Last gear of a small track drive in a household robot. It turns the axle of the drive wheel at 53 rpm, with 0.4 N m in normal work and 0.8 N m when the track jams.

It is driven by an acetal pinion: 12 teeth, module 0.75, 20° pressure angle, profile shift +0.3. The pinion's axis is 18 mm from the axle's. Reduction here is 3 to 1.

Positions are along the axle from the wheel's side of the frame's wall, which is 2 mm thick. Pinion teeth: 5.5 to 13.3 mm. Axle: 5.96 mm across, with two flats 4.2 mm apart from 5.9 to 11.9 mm, where it ends. A fixed boss ends at 5.2 mm and a stop on the cover begins at 12.4 mm, so the gear must stay between them.

It runs in grease, closed in, at 5 to 50 °C, and should be quiet. We need 120,000 a year, two in each robot.

Three to one on a 12-tooth pinion means 36 teeth, and a centre distance of 18 mm fits module 0.75 exactly if the gear's profile shift is -0.3, the opposite of the pinion's.

I mould it in PA66. Against an acetal pinion that gives a pair of unlike plastics, which wear less and run quieter than two of a kind. The face is 6 mm wide. At 0.4 N m the teeth carry 0.4 / 0.0135 = 30 N. Near the tips two pairs of teeth share it, so a tooth bears it alone at most 1.1 mm above its root. With sharp root corners it would be 1.23 mm thick there: 6 × 30 × 1.1 / (6 × 1.23²) = 22 MPa. A jam doubles that to 44 MPa, and the notch of a sharp corner would raise the stress well above that.

So each gap between the teeth ends in a single arc of 0.49 mm radius, which runs into both flanks and still clears the pinion's tips. The tooth is then 1.39 mm thick where it bends most, 0.9 mm below the load: 6 × 30 × 0.9 / (6 × 1.39²) = 14 MPa, or 28 MPa in a jam. The rounded corner raises that about 1.6 times, to 45 MPa. Moist PA6 yields at about 45 MPa at room temperature and about 35 MPa at 50 °C, so its teeth would give way in a warm jam. Moist PA66 yields at about 50 MPa at 50 °C, and it is as unlike acetal as PA6 is. The margin is thin, so the first gears moulded must be loaded to 0.8 N m at 50 °C.

Both faces are hollowed to a 2.2 mm web, close to the rim's 1.8 mm, so these two cool together and the teeth stay round. The hub is 2.5 mm thick, and 3.4 mm beside the flats, so it cools last and the bore's core pin must allow for its shrinkage. The bore copies the axle's two flats and is slightly tight, so the gear is pressed on without a screw. A chamfer on one face starts it. The gear lies on the flats over its full width, less the chamfer, which takes 0.4 mm at their edges and 1.3 mm in their middle, and it stays clear of the boss and the stop.

The part in CadQuery (millimetres):

```python
"""Output gear, moulded in PA66. z = 0 is its face toward the fixed boss, at 5.9 mm along the axle; z runs toward the stop."""

import math
import cadquery as cq

HUB_D = 10
AXLE_D = 6
AXLE_FLAT = 2.1
RUN_PLAY = 0.04
SPUR_MODULE = 0.75
GEAR_TEETH = 36
SHIFT = 0.3
GEAR_W = 6
BACKLASH = 0.14
PRESSURE_ANGLE = 20


def slope(degrees):
    return math.tan(math.radians(degrees))


def peg(d, z0, z1, draft):
    """A round boss or core pin, d across at z0, that narrows toward z1."""
    height = abs(z1 - z0)
    cone = cq.Solid.makeCone(
        d / 2,
        d / 2 - height * slope(draft),
        height,
        cq.Vector(0, 0, z0),
        cq.Vector(0, 0, math.copysign(1, z1 - z0)),
    )
    return cq.Workplane(obj=cone)


def flatted_bore():
    """A tight seat for the axle and its two flats."""
    return (
        cq.Sketch()
        .circle((AXLE_D - RUN_PLAY) / 2 - 0.03)
        .rect(2 * AXLE_D, 2 * (AXLE_FLAT - 0.03), mode="i")
    )


def involute(module, teeth, shift=0.0):
    """A spur gear's outline with round roots, and with its half of the backlash."""
    alpha, pitch = math.radians(PRESSURE_ANGLE), module * teeth / 2
    base, root, tip = pitch * math.cos(alpha), pitch - module * (1.25 - shift), pitch + module * (1 + shift)

    def roll(r):
        a = math.acos(min(base / r, 1))
        return math.tan(a) - a

    def half(r):
        return (math.pi / 2 + 2 * shift * math.tan(alpha)) / teeth - BACKLASH / 4 / pitch + roll(pitch) - roll(r)

    def at(r, s, k):
        angle = 2 * math.pi * k / teeth + s * half(r)
        return r * math.cos(angle), r * math.sin(angle)

    start = max(base, root + 0.4)  # at this height the root's arc runs smoothly into the flanks
    middle = (start + tip) / 2
    outline = cq.Workplane("XY").moveTo(*at(start, -1, 0))
    for k in range(teeth):
        outline = (
            outline.threePointArc(at(middle, -1, k), at(tip, -1, k))
            .lineTo(*at(tip, 1, k))
            .threePointArc(at(middle, 1, k), at(start, 1, k))
            .threePointArc(at(root, 0, k + 0.5), at(start, -1, k + 1))
        )
    return outline.close()


def make_output_gear():
    rim = SPUR_MODULE * GEAR_TEETH / 2 - 3
    gear = involute(SPUR_MODULE, GEAR_TEETH, -SHIFT).extrude(GEAR_W)
    for face, web in ((0, GEAR_W / 2 - 1.1), (GEAR_W, GEAR_W / 2 + 1.1)):
        gear = gear.cut(peg(2 * rim, face, web, 2).cut(peg(HUB_D + 1, web, face, 2)))
    gear = gear.cut(cq.Workplane("XY").placeSketch(flatted_bore()).extrude(GEAR_W))
    return gear.cut(peg(AXLE_D + 0.7, 0, 1.4, 45))


result = make_output_gear()
```
